- Closes the service opening on top of a robot's base, over the plugs and cables.
- Lies in a milled recess of 256 × 720 mm with 14 mm corner radii, 8 mm deep.
- The opening under it is 206 × 666 mm, in the middle of the recess.
- Six M6 threads in the recess floor. From the recess's centre they lie at ±116 mm across the short side, and at 0 and ±346 mm along the long side.
- Nothing may stand above the recess, where people trip.
- People step on it: 1,000 N in the middle.
- Indoors, dusty, hosed down. It need not seal.
- 300 a year.

A foot decides the thickness. Take a strip as wide as the 206 mm span: 1,000 N in its middle gives 1,000 × 206 / 4 = 51,500 Nmm. At 3 mm that is 167 MPa, which S235 carries. At 2 mm it would be 375 MPa and the cover would stay bent.

So it is a flat 3 mm sheet of mild steel, cut by laser and painted against the water. It needs no bends, because the recess supports all four edges.

The outline is 254 × 718 mm, 1 mm inside the recess on each side, so that it drops in with its paint on. The six holes are 6.6 mm for M6. A button head is 3.3 mm high, so sheet and head together take 6.3 of the 8 mm and nothing stands proud.

The part in CadQuery (millimetres):

```python
"""Hood cover. The recess's centre is at x = 576, y = 0; x runs along its short side, and the cover's underside is on z = 0."""

import cadquery as cq

CLEARANCE = {3: 3.4, 4: 4.5, 5: 5.5, 6: 6.6, 8: 9, 10: 11, 12: 13.5, 16: 17.5, 20: 22}

HOOD_RECESS = (448, 704, -360, 360, 14)  # u0, u1, v0, v1, corner radius
HOOD_SCREWS = [(x, y) for x in (460, 692) for y in (-346, 0, 346)]
SHEET_T = 3

u0, u1, v0, v1, radius = HOOD_RECESS
by = 1
thickness = SHEET_T

result = (
    cq.Workplane("XY")
    .center((u0 + u1) / 2, (v0 + v1) / 2)
    .rect(u1 - u0 - 2 * by, v1 - v0 - 2 * by)
    .extrude(thickness)
    .edges("|Z")
    .fillet(radius)
    .cut(
        cq.Workplane("XY")
        .pushPoints(HOOD_SCREWS)
        .circle(CLEARANCE[6] / 2)
        .extrude(thickness)
    )
)
```
